Behind the rain louvre in a generator canopy's end wall, something must keep fingers, leaves and birds out while the cooling air passes. All sizes are from the back of the 2 mm steel wall panel and the middle of its opening, which is 1,190 mm wide and 840 mm high. The louvre's blades fill a space 1,214 mm wide and 850 mm high and reach 45.3 mm back. The panel's own flanges leave 1,296 × 961 mm. A 12.5 mm ball must not pass, and at least 0.55 m² must stay open. The panel is powder coated and stands outdoors. 200 a year.

The screen has to reach round the blades, so it is a shallow tray and not a flat sheet. Its four walls are folded 50 mm deep and welded to the panel's back. Inside, 48.5 mm of depth clears the blades by about 3 mm. Outside it measures 1,222 × 860 mm, which encloses the blades and still fits between the panel's flanges.

Slots 11 mm wide stop the 12.5 mm ball, provided that the bars between them hold. There are 432 of them, 134 mm long, in eight columns of 54 at 15 mm pitch. Each opens 1,448 mm², together 0.63 m².

That leaves bars only 4 mm wide between slots, so 12 mm lands between the columns tie them together. The bars' length matters as much as the slots' width. The IP2X test pushes the ball with 30 N, which presses each of the two bars beside it outward with about 28 N. With four columns of 280 mm slots the bars are free over 269 mm, where 12 N on each already opens the slot to 12.5 mm, and the ball passes. With eight columns, at 146 mm from one to the next, they are free over only 123 mm, and the same push widens a slot by only 0.4 mm. The material is 1.5 mm DC01, laser-cut and folded. It welds to the steel panel and takes the same powder coat.

The part in build123d (millimetres):

```python
"""Louvre screen. Keeps fingers, leaves and birds out.
The origin is behind the middle of the panel's opening, on the screen's inner face; z points into the canopy.
The walls meet the panel's back at z = -50."""

import math
from build123d import *

SHEET = 2  # the canopy's wall panel; the screen itself is 1.5
GUARD_SLOT = 11  # narrower than IP2X's ball of 12.5
X, Y, Z = Vector(1, 0, 0), Vector(0, 1, 0), Vector(0, 0, 1)
CUT = Mode.SUBTRACT


def polar(r, angle):
    return r * math.cos(math.radians(angle)), r * math.sin(math.radians(angle))


def slots(length, width, centres, t=SHEET, plane=Plane.XY):
    """Round-ended slots along x, through a sheet that lies under the plane."""
    with BuildSketch(plane) as pattern:
        with Locations(*centres):
            SlotOverall(length, width)
    extrude(pattern.sketch, amount=-t, mode=CUT)


def grid(columns, rows, dx, dy, at=(0, 0)):
    return [(at[0] + (i - (columns - 1) / 2) * dx, at[1] + (k - (rows - 1) / 2) * dy) for i in range(columns) for k in range(rows)]


BEND_RADIUS = {1: 1, 1.5: 1.5, 2: 3, 3: 3, 4: 4, 6: 8, 8: 10, 10: 12}  # inside radius for each thickness


class Leg(tuple):
    """A flange's leg: length, angle, low and high."""
    length, angle = property(lambda leg: leg[0]), property(lambda leg: leg[1])


def pan(x0, x1, y0, y1, t=SHEET, r=None, **flanges):
    """Folded sheet: its face lies on z = 0 and its metal below. left, right, bottom and top are chains of legs.
    A positive angle folds toward the metal's side; lengths run along the face's side to the sharp corners;
    low and high shorten a leg at the two ends of its edge."""
    r = r or BEND_RADIUS[t]
    setback = lambda leg: (r + t * (leg.angle > 0)) * math.tan(math.radians(abs(leg.angle)) / 2)
    edge = {side: setback(flanges[side][0]) if side in flanges else 0 for side in ("left", "right", "bottom", "top")}
    solids = [Solid.make_box(x1 - x0 - edge["left"] - edge["right"], y1 - y0 - edge["bottom"] - edge["top"], t, Plane((x0 + edge["left"], y0 + edge["bottom"], -t)))]
    sides = {"left": ((x0, y0), -X, Y), "right": ((x1, y0), X, Y), "bottom": ((x0, y0), -Y, X), "top": ((x0, y1), Y, X)}
    for side, legs in flanges.items():
        corner, heading, along = sides[side]
        span, ends = (y1 - y0, (edge["bottom"], edge["top"])) if along == Y else (x1 - x0, (edge["left"], edge["right"]))
        usual = [min(e, t + 0.2) for e in ends]
        point, inward = Vector(corner) - heading * edge[side], -Z
        strip = lambda wire, low, high: Solid.extrude(Face(wire).translate(along * low), along * (span - low - high))
        for leg, following in zip(legs, [*legs[1:], None]):
            own = [u if given is None else given for u, given in zip(usual, leg[2:])]
            arm = r + t if leg.angle > 0 else -r
            centre = point + inward * arm
            normals = [inward * c - heading * s for c, s in (polar(1, leg.angle * k / 2) for k in range(3))]
            face, back = [centre - n * arm for n in normals], [centre - n * (arm - t) for n in normals]
            bend = Wire([Edge.make_three_point_arc(*face), Edge.make_line(face[2], back[2]), Edge.make_three_point_arc(*back[::-1]), Edge.make_line(back[0], face[0])])
            solids.append(strip(bend, *map(max, ends, own)))
            c, s = polar(1, leg.angle)
            heading, inward = heading * c + inward * s, normals[2]
            point = face[2] + heading * (leg.length - setback(leg) - (setback(following) if following else 0))
            solids.append(strip(Wire.make_polygon([face[2], point, point + inward * t, back[2]]), *own))
            ends = own
    add(solids)


LOUVRE_W = 1190
LOUVRE_PITCH = 70
LOUVRES = 12
SCREEN_DEPTH = 52

w, h, wall = LOUVRE_W / 2 + 16, LOUVRES * LOUVRE_PITCH / 2 + 10, [Leg((SCREEN_DEPTH - SHEET, 90, None, None))]
with BuildPart() as p:
    pan(-w, w, -h, h, 1.5, left=wall, right=wall, bottom=wall, top=wall)
    slots(134, GUARD_SLOT, grid(8, 54, 146, 15), 1.5)  # short, so that the ball can't spread the bars

result = p.part
```
